- Two parallel plates in a vacuum gate valve spread to seal and draw together to travel. Four of these studs keep them in line.
- Datum: inner face of the front plate, the gate.
- Gate: 6.7 mm thick, with an 8 mm through hole and a recess 14 mm across and 1.6 mm deep in its front face. The hole joins both sides of the shut valve, so it must be closed vacuum-tight.
- Rear plate: a dry bronze bush, 8.3 mm bore and 6.5 mm long. It begins 8.0 mm from the datum when drawn in and 11.5 mm when spread.
- Between the plates the stud passes a 10 mm slot.
- Behind, fixed metal lies 16.45 mm from the datum during travel.
- Load: 4.7 kN on 3.2° ramps shifts the gate sideways with 0.26 kN, shared by four studs.
- 1e-10 mbar, 250 °C, 40,000 cycles.
- 1,600 a year.

Length is the critical size. The stud ends 15.5 mm behind the gate's inner face. That clears the fixed metal by 0.95 mm, and still leaves about 4 mm of stud in the bush when the plates are spread.

It is turned from 316L, which welds to the gate. The shank is 7.96 mm across and 20.6 mm long, with 0.34 mm of play in the bush so that it slides dry. Each stud takes 65 N about 13.4 mm from the gate: 65 × 13.4 / 49.5 mm³ = 18 MPa. The end has a 0.3 mm chamfer to enter the bush.

The head is 11 mm across and 1.5 mm high, bevelled above a 0.5 mm rim. In the 14 mm recess this leaves an open ring for the weld, with the head 0.1 mm below the gate's face. The weld seals at the front, so the thin gap round the shank stays open at the back and traps no air.

The part in build123d (millimetres):

```python
"""Guide stud. z = 0 is the underside of its head, 5.1 mm in front of the gate's inner face; z points to the front."""

from build123d import *

PLAY = 0.04
PLATE_T = 6.7
PLATE_Y = 3.95
STUD_D = 8
STUD_HEAD_D = 11
STUD_SINK = 1.6
STUD_PROUD = 0.9


def turned(*points):
    """Revolves a half section of (radius, z) points about z."""
    with BuildPart() as body:
        with BuildSketch(Plane.XZ):
            Polygon(*points, align=None)
        revolve(axis=Axis.Z)
    return body.part


end_y = PLATE_Y + PLATE_T + STUD_PROUD

r, head, length = (STUD_D - PLAY) / 2, STUD_HEAD_D / 2, end_y + PLATE_Y + PLATE_T - STUD_SINK

result = turned((0, -length), (r - 0.3, -length), (r, 0.3 - length), (r, 0), (head, 0), (head, 0.5), (head - 3, STUD_SINK - 0.1), (0, STUD_SINK - 0.1))
```
